An optical encoder sits on the rear bracket of a servo motor. Its base centres the detector on the shaft and carries the main board. Datum: bracket floor z = 0, z away from the motor.

- Bracket: 14 mm hole on the axis, 1.5 mm deep, to centre on without play; four M2 threads on a 38.6 mm circle at 45 degrees.
- A 9.5 mm hub turns through the middle. Its 32 mm glass disc has its front face at z = 4.1.
- Detector board: 22 mm wide, centred on x = 0, from y = -10 outward, 0.8 mm thick, front face at z = 1.8, two 1.8 mm holes at (±8, -12.5). It is shifted slightly under a camera, then glued.
- Solder tails 0.8 mm long stand out of that board's front: two rows of four at 1.27 mm pitch, centred at (±8, -17).
- Main board: front face at z = 8, held by the four M2 screws.
- A cover ring of 44.25 mm bore slips over the outside.
- Up to 100 degrees C. 2,000 a year.

Plate, spigot, posts and pegs in one piece call for a moulding. PBT with 30% glass keeps its shape when warm, and that holds the optical gap.

The plate is 44 mm across and 1.8 mm thick, which puts the detector board at its height. Under it a 13.7 mm spigot enters the bracket's hole. Six small ribs stand 0.04 mm over that hole's radius and crush on entry, so the base centres without play although a moulding varies. An 11 mm bore clears the hub.

Four posts rise to z = 8 and take the M2 screws through 2.4 mm holes. At 4.6 mm across they leave 1 mm to the edge of the disc and 0.35 mm to each side of the detector board. Two 1.5 mm pegs in the board's 1.8 mm holes place it roughly and still allow 0.15 mm each way for the camera setting. Two slots, 1.8 mm wide, take the solder tails, so the board lies flat.

The gate is on a 0.5 mm flat of the rim, where its vestige can't foul the ring.

CAD program (FreeCAD, mm):

```python
"""Encoder base."""

import FreeCAD as App
import Part
from FreeCAD import Vector
from math import cos, radians, sin, tan

GATE_FLAT = 0.5  # a flat so deep in a moulded rim keeps the gate's vestige out of the bore round it
CLEARANCE = {2: 2.4, 2.5: 2.9, 3: 3.4, 4: 4.5}
ENCODER_Y = 141.5
BRACKET_BORE = 14
BASE_D, BASE_T, BASE_BORE, BASE_SPIGOT, BASE_PLAY, POST_D, POST_CIRCLE = 44, 1.8, 11, 1.3, 0.3, 4.6, 38.6
BASE_RIBS, BASE_RIB_D, BASE_RIB_CRUSH, SOLDER_WINDOW = 6, 1, 0.04, 1.8  # the ribs centre the base in the bracket without play
DETECTOR_T = 0.8
PEG_D = 1.5
PEG_X = 8
PEG_Y = -12.5
MAIN_BOARD_Y = 149.5
HEADER_X = 8
HEADER_Y = -17
HEADER_PITCH = 1.27
HEADER_PINS = 4
DUST_DRAFT = 0.6


def polar(r, angle):
    return r * cos(radians(angle)), r * sin(radians(angle))


def four(circle, angle):
    """Four places on a circle, mirrored about both axes."""
    return [polar(circle / 2, a) for a in (angle, 180 - angle, 180 + angle, -angle)]


POSTS = four(POST_CIRCLE, 45)
PEGS = [(-PEG_X, PEG_Y), (PEG_X, PEG_Y)]
HEADER_PLACES = [(HEADER_X, HEADER_Y), (-HEADER_X, HEADER_Y)]


def cylinders(places, d, z, height):
    return [Part.makeCylinder(d / 2, height, Vector(x, y, z)) for x, y in places]


def cones(places, d, z, height, draft):
    """Round posts, d across at z, that narrow upwards by the draft angle."""
    top_r = d / 2 - height * tan(radians(draft))
    return [Part.makeCone(d / 2, top_r, height, Vector(x, y, z)) for x, y in places]


def slot(x, y, separation, width, height):
    """A slot along x, centred on (x, y), from z = 0 up."""
    a, r = separation / 2, width / 2
    outline = [
        Part.LineSegment(Vector(x - a, y - r, 0), Vector(x + a, y - r, 0)),
        Part.Arc(Vector(x + a, y - r, 0), Vector(x + a + r, y, 0), Vector(x + a, y + r, 0)),
        Part.LineSegment(Vector(x + a, y + r, 0), Vector(x - a, y + r, 0)),
        Part.Arc(Vector(x - a, y + r, 0), Vector(x - a - r, y, 0), Vector(x - a, y - r, 0)),
    ]
    wire = Part.Wire([c.toShape() for c in outline])
    return Part.Face(wire).extrude(Vector(0, 0, height))


def groove(d, z0, z1, mouth_d):
    """A ring from z0 to z1, d across outside and mouth_d inside."""
    outside = Part.makeCylinder(d / 2, z1 - z0, Vector(0, 0, z0))
    return outside.cut(Part.makeCylinder(mouth_d / 2, z1 - z0, Vector(0, 0, z0)))


POST_H = MAIN_BOARD_Y - ENCODER_Y

base = groove(BASE_D, 0, BASE_T, BASE_BORE)
# the flat for the gate, on the +x side of the rim
base = base.cut(Part.makeBox(2 * GATE_FLAT, BASE_D, BASE_T, Vector(BASE_D / 2 - GATE_FLAT, -BASE_D / 2, 0)))

spigot = groove(BRACKET_BORE - BASE_PLAY, -BASE_SPIGOT, 0, BASE_BORE)
rib_r = (BRACKET_BORE - BASE_RIB_D) / 2 + BASE_RIB_CRUSH
ribs = [polar(rib_r, i * 360 / BASE_RIBS) for i in range(BASE_RIBS)]
spigot = spigot.multiFuse(cylinders(ribs, BASE_RIB_D, -BASE_SPIGOT, BASE_SPIGOT)).removeSplitter()
base = base.fuse(spigot).removeSplitter()

for x, y in HEADER_PLACES:
    base = base.cut(slot(x, y, (HEADER_PINS - 1) * HEADER_PITCH, SOLDER_WINDOW, BASE_T))

posts = cones(POSTS, POST_D, BASE_T, POST_H - BASE_T, DUST_DRAFT)
pegs = cylinders(PEGS, PEG_D, BASE_T, DETECTOR_T)
base = base.multiFuse(posts + pegs).removeSplitter()
for hole in cones(POSTS, CLEARANCE[2], 0, POST_H, DUST_DRAFT):
    base = base.cut(hole)

result = base.removeSplitter()
Part.show(result)
```
